The rotating bell of a drone's lift motor has cooling vents in its top. Design a cover that keeps straw and stones out of them and lets the air through.

Datum: the motor's axis, at the bell's flat top, which is 141 mm across. A raised pad for the propeller hub, 34 mm along x and 67 mm along y, stands in the middle and must stay bare. Six vents of 20 mm lie on a radius of 49 mm, the first on the x axis. M3 threads are on a radius of 62 mm at 30°, 150° and 270°. When it tilts, the propeller hub comes down to 3.5 mm above the bell's top near the x axis.

The cover turns with the bell at up to 2,400 rpm, in sun and spray. 16,000 are needed each year.

With 3.5 mm below the tilting hub, the cover is a flat disc 1.8 mm thick, which leaves 1.7 mm clear. It matches the bell's 141 mm, and its rim is rounded.

Spinning hardly loads it: at 17.7 m/s on the rim, density times speed squared is 0.3 MPa. ASA is strong enough, stands sun, and is moulded in a plain two-plate tool.

A window of 36 × 69 mm clears the pad by 1 mm all round. Over each vent are six slots of 20 × 2.2 mm with 1.3 mm bars between them, which let in only grit. Three slots of 5.8 mm would be too coarse for the job: cereal straw is mostly 3 to 5 mm thick and could slip in end-on, and so could small stones. With the slots' draft, the bars hide about two fifths of the vent. The air has over a quarter less opening than three 5.8 mm slots would leave it, so the motor's temperature under full load must be measured with the finer slots.

Three 3.4 mm holes take the M3 screws. Window, slots and holes are all spaced evenly about the axis, so the cover adds no imbalance of its own.

CAD program (CadQuery, mm):

```python
"""Motor cover."""

import cadquery as cq

CLEAR = {3: 3.4, 4: 4.5, 5: 5.5, 6: 6.6, 8: 8.4}  # ISO 273 holes
BELL_D = 141
MOTOR_COVER_T, MOTOR_COVER_SCREW_R = 1.8, 62
YOKE_L = 34
YOKE_FOOT = 33
BELL_VENT_D, BELL_VENT_R, BELL_VENTS = 20, 49, 6

cover = (
    cq.Workplane("XY")
    .circle(BELL_D / 2)
    .extrude(MOTOR_COVER_T, taper=5)
    .faces(">Z")
    .edges()
    .fillet(1)
)

opening = cq.Sketch().rect(YOKE_L + 2, 2 * YOKE_FOOT + 3).vertices().fillet(6)
cover = cover.cut(cq.Workplane("XY").placeSketch(opening).extrude(MOTOR_COVER_T, taper=3))

screws = (
    cq.Workplane("XY")
    .polarArray(MOTOR_COVER_SCREW_R, 30, 360, 3)
    .circle(CLEAR[3] / 2)
    .extrude(MOTOR_COVER_T)
)
cover = cover.cut(screws)

# a grille over each of the bell's vents, its slots narrower than straw
slots = (
    cq.Sketch()
    .rarray(1, 3.5, 1, 6)
    .rect(BELL_VENT_D, 2.2)
    .reset()
    .vertices()
    .fillet(0.8)
)
grille = (
    cq.Workplane("XY")
    .placeSketch(slots)
    .extrude(MOTOR_COVER_T, taper=3)
    .translate((BELL_VENT_R, 0, 0))
)
for k in range(BELL_VENTS):
    cover = cover.cut(grille.rotate((0, 0, 0), (0, 0, 1), 360 * k / BELL_VENTS))

result = cover
```
